- Closes one end of a welded grain hopper that a robot carries. The two ends are alike, so 100 a year for 50 hoppers.
- Datum: the hopper's upper rear edge, outside; x forward, z up.
- The shell is one bent sheet, 2 mm thick. Its outer face runs from (0, 0) down to (0, −260), round a bend of 60 outside radius, on to (305, −380), and then level.
- A flat lid closes the top at z 0.
- A front side sheet continues this wall. Its outer face is flush with the shell's end, and its rear edge is upright at x 290.
- Load: wet grain up to 380 mm deep, at twice its weight when the arm speeds up; about 5 kPa.
- Steam, food contact, daily washing. Grain must not lodge inside.

A gable set inside the shell would need exact trimming, and a flanged one would need a flange bent round the 60 mm corner. A flat sheet laid against the shell's end needs neither. Its outline follows the shell's outer face, so the two edges meet flush and are welded from outside. Inside there is only the plain corner, and a 2 mm step where the front side sheet begins.

The front edge is upright at x 305, where the floor turns level. It overlaps the front side sheet by about 15 mm, which takes up tolerance along the joint and gives an edge to weld. With that weld alone the lap stays open to the inside, and holds wet meal that no washing reaches. So the rear edge of the front side sheet is also welded to the gable from inside, over its whole height of some 372 mm. The weld runs on along the floor, for the 16 mm of the sheet's foot that the gable covers, and across the top of the lap, so that the lap is shut all round. It is ground smooth before the lid goes on.

At 2 mm the sheet matches the shell, so both melt alike. The front edge is no support, as the wall merely runs on there in the front side sheet, so the gable is reckoned as an upright strip that spans the 380 mm from lid to floor. Even with 5 kPa over its whole height it sees about 0.75 × 0.005 × (380 / 2)² = 135 MPa, and 304 yields at about 205.

304 suits grain, steam and washing. For 100 pieces a year a laser cuts the outline with no tool to pay for. The sheet is passivated after welding.

The model, in CadQuery:

```python
"""Gable, lying flat: x forward, y up the wall (the brief's z), z through the sheet.
The origin is the middle of the robot's tool flange; the brief's datum lies at (-240, -420).
Welds are not drawn; the lap behind the front edge is welded shut all round."""

import cadquery as cq

ADAPTER = (196, 14, 120, 60, 60)  # flange, its thickness, hub, height, bore
TOOL_PLATE = 12
POST_LENGTH = 278
LEG_LENGTH = 42
BOX_TOP = -ADAPTER[3]
BOX_FLOOR = BOX_TOP - TOOL_PLATE - POST_LENGTH
LEG_FOOT = BOX_FLOOR - TOOL_PLATE - LEG_LENGTH
LID_TOP = LEG_FOOT - TOOL_PLATE
SHEET = 2
LID_THICKNESS = 4
RIM = LID_TOP - LID_THICKNESS
HOPPER = [(-240, RIM), (-240, -680, 58), (65, -800, 4), (252, -800)]


def make_gable():
    return (
        cq.Workplane("XY")
        .polyline([HOPPER[0], HOPPER[1][:2], HOPPER[2][:2], (HOPPER[2][0], RIM)])
        .close()
        .extrude(SHEET)
        .edges("|Z")
        .edges("<X")
        .edges("<Y")
        .fillet(HOPPER[1][2] + SHEET)
    )


result = make_gable()
```
